This is the front half of a robot column's outer skin. People see, touch and wipe it daily. Datum: the seam plane with the rear half, centre line, at the column floor's top; (x, height) in mm.

- Outline at the seam: half width 94 at the foot, 83 from 297 to 362, 95 at the top. Front face 39 ahead of the seam.
- The floor's edge lies at 0, the top cap's at 653. Gap to the rear half: 0.8.
- Frame brackets touch the inside 36 ahead of the seam, with M3 threads at (±44, 193 and 243). An M5 thread lies at (0, 40).
- Openings: a camera frame, 96 x 31 with round ends, at height 599; a hinge, 70 wide and 43 high, at 540, with cover screws at (±32, 571), whose servo horn, 26 across, stands ahead of the shell, reaches out to x = 38.5 and is fitted first; two cables, 3.5 and 2.5 thick, at (30, 218).
- Light guides, 4 thick, lie in both seams from 14 to 302.

Orange. 120 needed a year.

A shallow, smooth skin over 650 mm high suits vacuum forming: one simple mould, no large tool to pay off over 120 pieces. I use ABS, which forms evenly and takes the orange paint.

The shell is widest at the seam, and its sides lean in 3 degrees toward the front, so it comes off the mould. The vertical corners have a 26 mm radius, which keeps the sheet from thinning there. The wall is 3 mm in front and about 2.7 mm down the sides, and the front rests on the brackets.

Openings are routed after forming. The camera's has 0.3 mm of room all round. The hinge's is 78 x 50 mm, 4 mm clear at each side once the shell is in place; on its way there it passes the servo horn with 0.5 mm to spare. The seam edges are cut back by 3.4 mm along the light guides.

At the floor and the cap 0.3 mm stays free, so the shell never carries them. M3 holes are 3.4 mm, the M5 hole 5.5 mm and the cables' 10 mm.

The model, in FreeCAD:

```python
"""Front shell. Forward is +y, and z is the height above the room's floor: the brief's datum lies at y = 100, z = 338."""

import FreeCAD as App
import Part
from FreeCAD import Vector
import math


def pair(x, y):
    return [(x, y), (-x, y)]


CLEAR = {3: 3.4, 4: 4.5, 5: 5.5, 6: 6.6}  # clearance holes
SHELL = 3
SEAM = 0.8
FIT = 0.3
LENS_T = 4
COLUMN = [(330, 94), (400, 95), (465, 94), (550, 88), (635, 83), (700, 83), (785, 88), (868, 94), (930, 95), (1000, 95)]  # height, half width
REAR_Y, SEAM_Y, FRONT_Y, CORNER_R, COLUMN_DRAFT = 30, 100, 139, 26, 3
SIDE_WALL = 2.7  # the sheet thins down the sides
FLOOR_TOP = 338
CAP_Z = 991
FITTING_PITCH = 50
LOW_SCREW_Z = 378
PORT_Z = 937
LENS_Z = (352, 640)
PAD_Z = 578
FRONT_BRACKETS = pair(44, 556)
CAMERA = (90, 25, 25)
PAD_WAY = (30, -22)
HINGE_Z = 878
EAR_X = 38.5
CHEEK_X = 29
CHEEK_T = 6
CHEEK_R = 21.5
COVER_SCREW = 31


def moved(points, *centres):
    return [(c[0] + x, c[1] + y) for c in centres for x, y in points]


def holes(y, points, d, depth):
    return [Part.makeCylinder(d / 2, depth, Vector(x, y, z), Vector(0, -1, 0)) for x, z in points]


def block(x, y, z):
    """A box between two values on each axis; one number is a width about zero."""
    spans = [sorted(v) if isinstance(v, tuple) else (-v / 2, v / 2) for v in (x, y, z)]
    return Part.makeBox(*(b - a for a, b in spans), Vector(*(a for a, b in spans)))


FITTING_HOLES = [(0, -FITTING_PITCH / 2), (0, FITTING_PITCH / 2)]


def column_plan(z, half, inset=0, side_inset=None):
    """The column's section: widest at the seam, with draft toward both faces."""
    half, draft = half - (side_inset or inset), math.radians(COLUMN_DRAFT)
    r = CORNER_R - inset
    tangent = r * math.tan((math.pi / 2 - draft) / 2)
    middle = (math.pi / 2 + draft) / 2

    def corner(y, way):
        """The corner's arc, from the side to the face at y."""
        x = half - math.tan(draft) * abs(SEAM_Y - y)
        return [
            (x + tangent * math.sin(draft), y - way * tangent * math.cos(draft)),
            (x - tangent + r * math.cos(middle), y - way * r + way * r * math.sin(middle)),
            (x - tangent, y),
        ]

    rear = corner(REAR_Y + inset, -1)[::-1]
    front = corner(FRONT_Y - inset, 1)
    side = [rear, [rear[-1], (half, SEAM_Y)], [(half, SEAM_Y), front[0]], front]
    other = [[(-x, y) for x, y in run[::-1]] for run in side[::-1]]
    runs = side + [[front[-1], other[0][0]]] + other + [[other[-1][-1], rear[0]]]
    edges = []
    for run in runs:
        points = [Vector(x, y, z) for x, y in run]
        curve = Part.Arc(*points) if len(points) == 3 else Part.LineSegment(*points)
        edges.append(curve.toShape())
    return Part.Wire(edges)


def column_body(inset, side_inset=None):
    plans = [column_plan(z, half, inset, side_inset) for z, half in COLUMN]
    return Part.makeLoft(plans, True, False, False, 8)


def column_half(y0, y1):
    half = column_body(0).cut(column_body(SHELL, SIDE_WALL))
    return half.common(block(300, (y0, y1), (FLOOR_TOP + FIT, CAP_Z - FIT)))


def front_openings():
    y0, y1 = FRONT_Y - 6, FRONT_Y + 6
    r = (CAMERA[2] + 6.6) / 2
    x = (CAMERA[0] + 6.6) / 2 - r
    slot = Part.Wire([
        Part.LineSegment(Vector(-x, y0, PORT_Z - r), Vector(x, y0, PORT_Z - r)).toShape(),
        Part.Arc(Vector(x, y0, PORT_Z - r), Vector(x + r, y0, PORT_Z), Vector(x, y0, PORT_Z + r)).toShape(),
        Part.LineSegment(Vector(x, y0, PORT_Z + r), Vector(-x, y0, PORT_Z + r)).toShape(),
        Part.Arc(Vector(-x, y0, PORT_Z + r), Vector(-x - r, y0, PORT_Z), Vector(-x, y0, PORT_Z - r)).toShape(),
    ])
    port = Part.Face(slot).extrude(Vector(0, y1 - y0, 0))

    height = 2 * CHEEK_R + 7
    hinge = block(2 * EAR_X + 1, (y0, y1), (HINGE_Z - height / 2, HINGE_Z + height / 2))
    hinge = hinge.makeFillet(3.2, [e for e in hinge.Edges if e.BoundBox.YLength > 1])
    return [port, hinge]


FRONT_HOLES = [(CLEAR[3], moved(FITTING_HOLES, *FRONT_BRACKETS) + pair(CHEEK_X + CHEEK_T / 2, HINGE_Z + COVER_SCREW)), (CLEAR[5], [(0, LOW_SCREW_Z)]), (10, moved([PAD_WAY], (0, PAD_Z)))]
LENS_NOTCH = SEAM_Y - SEAM / 2 + LENS_T + 0.2

shell = column_half(SEAM_Y + SEAM / 2, 200)
shell = shell.cut(front_openings())
shell = shell.cut(block(300, (SEAM_Y, LENS_NOTCH), (LENS_Z[0] - 0.5, LENS_Z[1] + 0.5)))
for d, points in FRONT_HOLES:
    shell = shell.cut(holes(FRONT_Y + 1, points, d, SHELL + 2))

result = shell
Part.show(result)
```
